- Three switch posts, 400 mm apart, must turn together. This part takes the motion from the middle post's lever to two links, which lead to the outer levers.
- Datum: the middle lever's pin, 12 mm in diameter. Along the pin there is 3.5 mm for this part, running play included.
- The links lie flat under it. Each is held by two M8 bolts: at -317 and -292 mm on the left, and at 104 and 129 mm on the right.
- On assembly, each outer pole must be adjustable by at least 3 mm either way, so that all three blades close at once. The setting must then hold.
- Load: 820 N, push or pull, when an outer pole is frozen. The push acts over 400 mm between pins.
- It works in the open, under ice and rain, for 10,000 operations.
- Needed: 1,500 a year.

Push decides the section, not pull. A flat bar of 40 x 3 mm buckles over 400 mm at π² x 210,000 x 90 / 400² = 1.17 kN, against 820 N from a frozen pole. The pull gives only 820 / 83 = 10 MPa beside the pin's hole. A stronger steel would be no stiffer, so S235 is enough. The bar is laser cut flat, without a tool to pay for, and zinc plated.

The pin's hole is 12.4 mm, so that the bar swings freely. The 3 mm thickness leaves 0.5 mm of play along the pin.

The adjustment lies in four slots, 20 x 9 mm, along the bar. From its drawn place a bolt can move 8 mm to the left and 4 mm to the right, which covers the 3 mm asked for. Two bolts at each joint keep the link in line once they are tight. The bar is 480 mm long and ends 7 mm beyond the outer slots.

CAD program (CadQuery, mm):

```python
"""Middle bar."""

import cadquery as cq

CLEAR = {5: 5.5, 6: 6.6, 8: 9, 10: 11, 12: 14}
RUN_PLAY = 0.4
CORNER_R = 1
PIN_D = 12
BAR_W = 40
BAR_T = 3
BAR_LAP = 17
BAR_BOLTS, BAR_SLOT, BAR_SET = 25, 20, 2  # the slots time the poles; the bolts stand BAR_SET off their middles
BAR_JOINT_X = (-304.5, 116.5)  # from the middle lever's pin


def flat_bar(start, end, width, thickness, holes):
    """A strip along x, with holes (x, diameter) on its middle line."""
    part = (
        cq.Workplane("XY", origin=(start, 0, 0))
        .box(end - start, width, thickness, centered=(False, True, False))
        .edges("|Z")
        .fillet(CORNER_R)
    )
    for x, d in holes:
        part = part.cut(cq.Workplane("XY").moveTo(x, 0).circle(d / 2).extrude(thickness))
    return part


slots = [x + side * BAR_BOLTS / 2 - BAR_SET for x in BAR_JOINT_X for side in (-1, 1)]
bar = flat_bar(slots[0] - BAR_LAP, slots[-1] + BAR_LAP, BAR_W, BAR_T, [(0, PIN_D + RUN_PLAY)])
bar = bar.cut(
    cq.Workplane("XY")
    .pushPoints([(x, 0) for x in slots])
    .slot2D(BAR_SLOT, CLEAR[8])
    .extrude(BAR_T)
)

result = bar
```
